In a tunnel robot's drive, coil springs press motor cradles toward the rail. Each spring sits round a fixed M8 stud, between an ear of the cradle and a nut 13 across flats. This part goes between spring and nut.
- Spring: 21 outside, 14 inside, 45.5 free, 37 as fitted, about 47 N/mm. Its coils close at 28.
- The ear has an 11 mm hole round the stud.
- The spring must stay centred on the stud and bear evenly all round.
- The ear must be able to move 3 mm toward the nut, and must then be stopped before the spring is shorter than 31.
- It lives in wet coal dust, and 480 are needed a year.

One turned piece can seat the spring, centre it and limit its stroke. A flange 20 in diameter and 2 thick, with its edges chamfered 0.3, carries the spring's end, all but the outermost 0.8 of its wire, and passes its force to the nut. The bore of 8.2 slides over the M8 stud.

The shank is 13 in diameter, which leaves 0.5 all round inside the spring. It is also wider than the ear's 11 mm hole, so the ear lands on its end and cannot slip over it. At 33 long it leaves a gap of 4 under the fitted spring. The ear gets its 3 mm, and the spring stops 5 short of closing.

At the stop the spring pushes with 12.5 × 47 = 590 N, which is little for this section. Stainless 303 turns well from bright bar and needs no coating that the spring could rub off.

CAD program (CadQuery, mm):

```python
"""Spring guide."""

import cadquery as cq

SPRING_OD = 21
SPRING_LEAST = 33

flange = cq.Workplane("XY").circle((SPRING_OD - 1) / 2).extrude(2).edges("%CIRCLE").chamfer(0.3)
shank = cq.Workplane("XY").circle(13 / 2).extrude(-SPRING_LEAST).faces("<Z").edges().chamfer(0.3)

guide = (
    flange.union(shank)
    .faces(">Z")
    .workplane(origin=(0, 0, 2))
    .hole(8.2)
    .edges("%CIRCLE")
    .edges(cq.selectors.RadiusNthSelector(0))
    .chamfer(0.3)
)

result = guide
```
